Brackets are screwed to the 0.5 mm stainless walls of a foamed cold chamber. The sheet is too thin for a thread, so an anchor is needed behind it, buried in the foam.

- Two M5 screws, 440 mm apart. One anchor must serve at six places in each chamber.
- Screws are 10 mm long and pass 0.5 to 1.5 mm of bracket, then the wall.
- Worst place: a drawer slide on a side wall. With the drawer full (60 kg, and about 13 kg of its own) and right out, the front screw is pushed down with about 740 N and the rear one up with about 370 N.
- The anchor is bonded to the wall before foaming.
- The foam is about 50 mm thick. At least 40 mm must stay behind the anchor as insulation.
- It can't be reached again after foaming.
- Two chambers a cabinet, 2,000 cabinets: 24,000 a year.

A single bar with both threads keeps the 440 mm pitch right by itself and spreads the load over the wall. It is 30 x 8 mm flat bar in 6061 aluminium, which doesn't rust in the foam and taps quickly.

Thickness comes from the screw. With a 1.5 mm bracket and the 0.5 mm wall, 8 mm of a 10 mm screw is left, and the plate uses all of it: 1.6 diameters of thread. That also leaves about 42 mm of foam.

The bar is 464 mm long, 12 mm past each hole. If only the front half of the bond carried the 740 N, the shear would be 740 / (232 x 30) ≈ 0.11 MPa, which is low for an adhesive.

At 24,000 a year the shape should need little work: saw to length, drill and tap two through holes. It is the same both ways round, so it can't be bonded on wrongly.

Both holes are open at the back, and the foam would fill their threads, where nobody can clear them. So each is covered there with tape before foaming. Under a 0.5 mm bracket the screw comes 1 mm out of the plate; the tape and the soft foam give way to it.

The model, in OpenSCAD:

```openscad
// Backing plate.

$fn = 96;

FIX_PITCH = 440;
PLATE_W = 30;
PLATE_T = 8;
PLATE_END = 12;
SIDES = [-1, 1];
HOLE_D = 5;
eps = 0.01;

module backing_plate(pitch) {  // tapped M5; tape covers both holes at the back before foaming
    difference() {
        translate([-PLATE_W / 2, -pitch / 2 - PLATE_END, 0])
            cube([PLATE_W, pitch + 2 * PLATE_END, PLATE_T]);
        for (s = SIDES)
            translate([0, s * pitch / 2, -eps])
                cylinder(d = HOLE_D, h = PLATE_T + 2 * eps);
    }
}

backing_plate(FIX_PITCH);
```
